- Turns a 0.5 mm braided tendon inside a flat cartridge. The same piece serves at all four places in a hand-exoskeleton drive.
- Datum: the outer face of the lower bearing, z along the axis, mm.
- Bearings: 5 × 8 × 2, at z 0 to 2 and z 4.5 to 6.5; 120 N static each.
- Tendon: 100 N in each strand, wrapped up to half a turn, centred at z 2.85. It needs a bending diameter of 5 or more.
- At two places another strand passes at z 4.0, its centre 2.75 from the axis. It must not touch.
- Cavity round the pulley: 6.8 across.
- The upper bearing goes on last, through the fitted lid.
- Dry, indoors, slow turning. 80 a year.

Half a turn at 100 N loads the piece with 200 N. Between bearing centres at z 1 and 5.5, the lower one takes 200 × 2.65 / 4.5 = 118 N, just inside its rating.

There is no room for a wheel on an axle, so pulley and axle are one spindle, turned from 303 stainless. The tendon runs on the 5 mm root of a groove 0.7 mm wide. The rims are 5.9 mm across, which leaves 0.45 mm to the cavity wall; the 0.5 mm tendon cannot slip past.

The passing strand's near side is 2.5 mm from the axis. Above the upper rim I therefore neck the spindle to 4 mm, leaving 0.5 mm beside the strand. The neck bends with 82 × 2.05 = 168 N mm, or 27 MPa.

The journals are 5.008 mm, a light press in the inner rings. The lower rim is the shoulder for its bearing.

CAD program (build123d, mm):

```python
"""Pulley."""

from build123d import *

LEAD_IN = 0.3
JOURNAL_GRIP = 0.008
PULLEY_D = 5
PULLEY_RIM_D = 5.9
PULLEY_RIM = 0.25
PULLEY_GROOVE = 0.7
TENDON_AT, PULLEY_NECK_D = 2.85, 4  # the groove's height; at two places another strand passes the neck above it, 0.3 clear of the rim and 0.25 of the upper bearing
PULLEY_BEARING = (5, 8, 2)  # MR85 open, 120 N static. 100 N in each strand puts 118 N at most on one
CART_T = 6.5


def turned(profile):
    """A solid of revolution about z from (radius, z) corners."""
    with BuildPart() as piece:
        with BuildSketch(Plane.XZ):
            Polygon(*profile, align=None)
        revolve(axis=Axis.Z)
    return piece.part


def spindle(length, journal, groove):
    """A pulley between two journals; what is left above its upper rim is a neck."""
    r, rim, root, neck = (PULLEY_D + JOURNAL_GRIP) / 2, PULLEY_RIM_D / 2, PULLEY_D / 2, PULLEY_NECK_D / 2
    low, high, top = groove - PULLEY_GROOVE / 2, groove + PULLEY_GROOVE / 2, groove + PULLEY_GROOVE / 2 + PULLEY_RIM
    necked = [(neck, top), (neck, length - journal)] * (length - journal - top > PULLEY_RIM)
    return turned([(0, 0), (r - LEAD_IN, 0), (r, LEAD_IN), (r, journal), (rim, journal), (rim, low), (root, low), (root, high), (rim, high), (rim, top),
                   *necked, (r, length - journal), (r, length - LEAD_IN), (r - LEAD_IN, length), (0, length)])


PULLEY = (CART_T, PULLEY_BEARING[2], TENDON_AT)

result = spindle(*PULLEY)
```
